- Senses a hand stroking the cheek of a robot pet, through about 20 of lining, wadding, fibre fill and fur, by capacitance.
- Lies against the outside of a plastic head shell, held by its self-adhesive back. Heights are from the shell's joint line.
- There the shell is a rounded corner, radius 40 at the joint, leaning inward by 5°. From 12 up it also curves over the top.
- The corner runs through 90° from side to front.
- The lead comes through a notch in the rim, 2 wide and 4 high, centred 4 forward of the corner's start. It is joined to the back of the piece before that goes on the shell.
- A cloth lining is drawn over it, so nothing may snag.
- No load beyond handling. 40,000 a year, two in each pet.

A touch electrode needs area and close contact with the shell, not strength. Copper 0.2 thick solders easily, and can be blanked from strip and rolled in quick succession.

The height is 8. Centred 5.5 above the joint, the piece spans 1.5 to 9.5, so it stays off the joint and below the place where the shell curves two ways. A rolled strip could not follow that.

At that height the corner's radius is 40 − 5.5 × tan 5° = 39.5, and the strip is rolled to it. It covers 40° of the corner, about 28 mm. Placed 2° forward of the corner's start, it lies over the lead's notch, so the soldered joint sits in the notch and not as a lump under the foil.

Corners of radius 2 keep it from catching the lining.

The padding makes the signal small. The piece has about 8 × 27.6 = 220 mm². Taken as a flat plate 20 from the hand, with mostly air between, it gains about 8.85 × 10⁻¹² × 0.00022 / 0.02 F = 0.1 pF, and more as the hand presses the fill down. The touch input must be set fine enough for that, and tried through the full padding.

CAD program (CadQuery, mm):

```python
"""Cheek electrode, drawn upright. Its mid-height is at z = 0, which is 5.5 above the shell's joint line.

AXIS_Z (the joint line) and CHEEK_FOIL_Z (the strip's mid-height) are heights above the table that the pet sits on.
"""

import math
import cadquery as cq

AXIS_Z = 38
DRAFT = 5
HEAD_PLAN_R = 40
FOIL_T = 0.2
FOIL_R = 2
CHEEK_FOIL = (8, 40)
CHEEK_FOIL_Z = 43.5


def tan(degrees):
    return math.tan(math.radians(degrees))


CHEEK_FOIL_R = HEAD_PLAN_R - (CHEEK_FOIL_Z - AXIS_Z) * tan(DRAFT)


def rolled_foil(radius, wide, arc):
    """Rolled about z, from +x toward +y."""
    return (
        cq.Workplane("XZ")
        .moveTo(radius + FOIL_T / 2, 0)
        .rect(FOIL_T, wide)
        .revolve(arc, (0, 0, 0), (0, 1, 0))
        .edges("%LINE and (not |Z)")
        .fillet(FOIL_R)
    )


result = rolled_foil(CHEEK_FOIL_R, *CHEEK_FOIL)
```
